A toothed belt links two pulleys of 28 mm diameter, 660 mm apart, and has no way of being tightened. An idler of 20 mm on an M5 stud will press its lower run downwards. This part holds the idler.

- Datum: the machine's base, a flat steel top. The pulleys' axes are 79 mm above it.
- The idler runs 130 mm from one pulley's axis, measured along the belt.
- The stud's shoulder seats on an upright face, 8 mm from the belt's middle.
- The idler's axis must move at least from 40 to 60 mm above the base, and be set by hand with a spanner.
- The belt pulls the idler up with at most 25 N.
- The room behind the upright face is 70 mm deep.
- Dry indoor use; 300 a year.

With 25 N to hold, an angle of 3 mm sheet is plenty. S235 is laser-cut with its slot and holes, bent once and zinc-plated. A milled block would do no more.

The upright is 32 mm wide and 71 high. Its slot is 5.5 mm wide and lets the stud's centre go from 38 to 62 mm above the base. The belt's lower run would lie at 65 mm, so the idler pushes it down by 13 to 37 mm, which takes up about 5.6 mm of belt. The nut on the stud clamps it anywhere in the slot.

The foot points away from the belt and is 28 mm deep, inside the room given. Two M5 screws, 16 mm apart, hold it down. Two rather than one keep the bracket from turning when the nut is tightened.

The model, in CadQuery:

```python
"""Tension bracket. Its slot takes up about 5.6 mm of the belt's length.
Heights are from the floor, so the base's top is z = 716; the belt runs along x, and the upright face is y = -210."""

import cadquery as cq

CLEAR = {3: 3.4, 4: 4.5, 5: 5.5, 6: 6.6, 8: 9, 10: 11, 12: 13.5}  # ISO 273

SHEET, BEND = 3, 3
BASE_TOP = 716
TENSIONER = (200, 766)
TENSIONER_Y = -210
TAKE_UP_TRAVEL = 12
TENSIONER_SCREWS = [(TENSIONER[0] - 8, TENSIONER_Y + 18), (TENSIONER[0] + 8, TENSIONER_Y + 18)]

x, z = TENSIONER
top = z + TAKE_UP_TRAVEL + 9
outer = BEND + SHEET

# Bent sheet, drawn from the side
bracket = (
    cq.Workplane("YZ", origin=(x, 0, 0))
    .moveTo(TENSIONER_Y, top)
    .lineTo(TENSIONER_Y, BASE_TOP + outer)
    .tangentArcPoint((TENSIONER_Y + outer, BASE_TOP), relative=False)
    .lineTo(TENSIONER_Y + 28, BASE_TOP)
    .lineTo(TENSIONER_Y + 28, BASE_TOP + SHEET)
    .lineTo(TENSIONER_Y + outer, BASE_TOP + SHEET)
    .tangentArcPoint((TENSIONER_Y + SHEET, BASE_TOP + outer), relative=False)
    .lineTo(TENSIONER_Y + SHEET, top)
    .close()
    .extrude(16, both=True)
)

# Take-up slot in the upright
slot = (
    cq.Workplane("XZ", origin=(x, TENSIONER_Y, z))
    .slot2D(2 * TAKE_UP_TRAVEL + CLEAR[5], CLEAR[5], 90)
    .extrude(-SHEET)
)

# Screw holes in the foot
holes = (
    cq.Workplane("XY", origin=(0, 0, BASE_TOP))
    .pushPoints(TENSIONER_SCREWS)
    .circle(CLEAR[5] / 2)
    .extrude(SHEET)
)

result = bracket.cut(slot).cut(holes)
```
